- Loose key for winding a clockwork toy, used by children from six years up.
- Datum: the outer face of the toy's flank. A 7 mm hole leads to a steel square, 2.5 mm across flats, whose end lies 3 mm inside. The square is free for 11 mm of its length.
- The toy's arm is swung clear, but fingers still need some 12 mm between flank and grip.
- Torque up to 46 N mm, with no more than 10 N at the fingers.
- Packed in the toy's box in a space 60 mm long, 40 mm wide and 12 mm deep.
- No lead, no sharp points.
- 2,000 a year, one with each toy.

Casting in zinc gives socket, shank and grip in one piece, where a turned key would need a separate bow fixed to it.

The shank is 5.2 mm across and passes the 7 mm hole with 0.9 mm all round. Its socket is 2.8 mm square and 4.5 mm deep, with half a degree of draft so that the core pulls out. At the bottom it is still 2.7 mm, loose on the 2.5 mm square. The wall at the corners is about 0.7 mm.

With the socket fully home the shank's mouth is 7.5 mm inside the flank, so its 22 mm length puts the bow 14 mm outside it.

The bow has two 9 mm lobes, 20 mm over all and 2 mm thick. Their centres are 11 mm apart, so 46 N mm takes 4.2 N at the fingers. The outline is round where a hand presses. At 35.5 mm long the key lies flat in its space.

CAD program (build123d, mm):

```python
"""Key. Lies flat along x, socket first, with a two-lobed bow. x = 0 is the shank's mouth; with the key home, the toy's flank is at x = 7.5."""

from build123d import *

KEY_D, KEY_SHANK, KEY_SOCKET, KEY_SOCKET_L, KEY_BOW, KEY_LOBE, KEY_T = 5.2, 22, 2.8, 4.5, 20, 9, 2


def rounded_outline(corners):
    """A closed outline from corners (x, y, radius)."""
    with BuildSketch() as outline:
        with BuildLine():
            Polyline([c[:2] for c in corners], close=True)
        make_face()
        for x, y, r in corners:
            if r:
                fillet(outline.vertices().sort_by_distance((x, y, 0))[0], r)
    return outline.sketch if outline.face().normal_at().Z > 0 else Sketch([-outline.face()])


lobe_x, lobe_y = KEY_SHANK + KEY_LOBE, (KEY_BOW - KEY_LOBE) / 2
with BuildPart() as part:
    with BuildSketch() as bow:
        Polygon((KEY_SHANK - 1, -KEY_D / 2 + 0.6), (lobe_x - 2.5, -lobe_y - 3), (lobe_x + 1.5, -lobe_y), (lobe_x + 1.5, lobe_y), (lobe_x - 2.5, lobe_y + 3), (KEY_SHANK - 1, KEY_D / 2 - 0.6), align=None)
        with Locations((lobe_x, lobe_y), (lobe_x, -lobe_y)):
            Circle(KEY_LOBE / 2)
        fillet([v for v in bow.vertices() if v.X > KEY_SHANK and abs(v.Y) < KEY_BOW / 2 and (abs(v.Y) < 3 or v.X < lobe_x - 1)], 1)
    extrude(amount=KEY_T / 2, both=True)
    with BuildSketch():
        add(rounded_outline([(0, 0, 0), (KEY_SHANK + 4, 0, 0), (KEY_SHANK, KEY_D / 2, 3), (0, KEY_D / 2, 0.4)]))
    revolve(axis=Axis.X)
    with BuildSketch(Plane.YZ):
        RectangleRounded(KEY_SOCKET, KEY_SOCKET, 0.3)
    extrude(amount=KEY_SOCKET_L, taper=0.5, mode=Mode.SUBTRACT)

result = part.part
```
